Behind a brake in our robot hand, a slowly turning hollow shaft needs support near its rear flange. Design the piece that carries the bearing's inner ring round that flange. The shaft is finished and cannot be altered.

z = 0 is the flange's back face, plus toward the tool.
- Flange: 31.98 mm across, z = 0 to 3. In front the shaft is 16.4 mm and straight, so the piece comes on from there. Twelve screw ends, within 29 mm across, stand out of the flange's front face to z = 3.5.
- Bearing: 35 × 44 × 5 mm, z = -0.5 to 4.5, pressed on from behind before the piece is fitted.
- Brake star: 41.6 mm across, turning at its own speed from z = 5.5. Its spring and rings, up to 23.5 mm across, reach back to z = 4.3.
- Gear cup behind: z = -1.

Radial load 70 N, dry air, four a year.

Between the 32 mm flange and the 35 mm bearing there is room for a ring with a 1.5 mm wall, and no more. It is turned from 303, which is stiff enough in so thin a section.

The bore is 32 mm over the flange's 3 mm. With 0.02 mm of play it suits retaining compound, and π × 32 × 3 = 300 mm² of bond is plenty for 70 N. In front of the flange the bore steps in to 30.4 mm. That lip lands on the flange's front face and sets the ring's position.

The journal is 35.01 mm, a light press. A shoulder of 36.6 mm, 0.5 mm thick, stops the inner ring at z = 4.5.

The ring therefore ends at z = 5, half a millimetre behind the brake star. Its 30.4 mm bore passes the brake's spring with 3.4 mm to spare all round, and the screw ends in the flange with 0.7 mm. The back stops level with the flange, 1 mm from the gear cup.

The model, in CadQuery:

```python
"""Cup seat. Carries the hollow shaft's rear bearing round its flange. The flange's back face, z = 0 in the brief, is at z = 8.5 here."""

import cadquery as cq

K5 = 0.01
CUP_RACE_BORE, CUP_RACE_WIDTH = 35, 5
SMALL_GEAR_LENGTH = 14
SKIRT_STEP = -29
HAND_FACE = 51
SLOW_FACE = 8.5
TUBE_FLANGE_D, TUBE_FLANGE_T, CUP_SEAT_LIP = 32, 3, 30.4
CUP_RACE_Z = HAND_FACE - SMALL_GEAR_LENGTH + SKIRT_STEP


# A ring of its own on the shaft's flange, as the finished shaft cannot be altered
journal, shoulder, race_front = CUP_RACE_BORE + K5, CUP_RACE_BORE + 1.6, CUP_RACE_Z + CUP_RACE_WIDTH
seat = (
    cq.Workplane("XY", origin=(0, 0, SLOW_FACE))
    .circle(journal / 2)
    .extrude(race_front - SLOW_FACE)
    .faces(">Z")
    .workplane()
    .circle(shoulder / 2)
    .extrude(0.5)
    .faces(">Z")
    .workplane()
    .hole(CUP_SEAT_LIP)
    .faces("<Z")
    .workplane()
    .hole(TUBE_FLANGE_D, TUBE_FLANGE_T)
)
seat = seat.faces("<Z").edges().chamfer(0.3)
seat = seat.faces(">Z").edges(cq.selectors.RadiusNthSelector(0)).chamfer(0.3)

result = seat
```
